A painted nylon shell on a beach robot has a triangular window on each side of its nose. Please design the glazing for it; we need 20 a year, left and right.

The window lies in a flat facet. Its sides are 223, 162 and 198 mm long, and the right one is the left one's mirror image. The wall is 3 mm thick. These sizes are on its outer face: the window is cut through 28 degrees off square, so on the inner face the opening lies 1.5 mm farther out along the 162 mm side. Inside the shell, the wall stays flat for at least 7 mm beyond this outline before it curves away into the next facet.

The glazing goes in from inside, so the shell's outer edge stays clean. It must keep out rain and blown sand, stay clear enough to watch the machinery behind it, and not splinter if a ball hits it. In the sun nylon and glazing grow by different amounts, a few tenths of a millimetre over this length. There is no load besides wind and knocks.

A flat window asks only for a flat sheet. Polycarbonate, 1.5 mm thick, is clear and dents or flexes where acrylic would splinter. Plain sheet yellows and turns brittle in the sun, so the pane is cut from a grade with UV protection on both faces, as either face may lie outside. A router cuts it straight from the sheet, with no mould and no bend; a laser would char the edge.

The outline follows the window and stands 6 mm outside it all round, with rounded corners. That uses the 7 mm flat band and stays 1 mm clear of the curve, so the pane lies flat. The slanted cut leaves 4.5 mm of lap on the wall along the 162 mm side, and more along the others. That is wide enough for a strip of double-sided foam tape, which seals it and gives way when shell and pane grow differently. For the same reason the pane has no screw holes, which would also start cracks.

Both faces are alike, so the same pane turned over fits the other side. One cutting file serves all 20.

CAD program (CadQuery, mm):

```python
"""Brow pane."""

import cadquery as cq

CORNERS = {"peak": (0, -232, 630), "brow": (157, -284, 406), "temple": (226, -165, 555)}
WINDOWS = {"brow": ("peak brow temple", (13, 13, 14))}
PANE_T, PANE_LAP = 1.5, 6


def normal(points):
    a, b, c = points
    return (b - a).cross(c - a).normalized()


def facet(names):
    """A facet's corners, anticlockwise from outside."""
    return [cq.Vector(*CORNERS[name]) for name in names.split()]


def inset(points, bars):
    """The outline that lies bars[k] inside the edge that starts at corner k."""
    n, out = normal(points), []
    for k, p in enumerate(points):
        a = n.cross(p - points[k - 1]).normalized()
        b = n.cross(points[(k + 1) % len(points)] - p).normalized()
        c = a.dot(b)
        out.append(p + (a * (bars[k - 1] - c * bars[k]) + b * (bars[k] - c * bars[k - 1])) * (1 / (1 - c * c)))
    return out


def window_outline(name):
    names, bars = WINDOWS[name]
    points = inset(facet(names), bars)
    flat = cq.Plane(origin=points[0], xDir=points[1] - points[0], normal=normal(points))
    return [flat.toLocalCoords(p).toTuple()[:2] for p in points]


def make_pane(name):
    """Cut from clear polycarbonate sheet with UV protection on both faces."""
    return (
        cq.Workplane("XY")
        .polyline(window_outline(name))
        .close()
        .offset2D(PANE_LAP)
        .extrude(PANE_T)
    )


result = make_pane("brow")
```
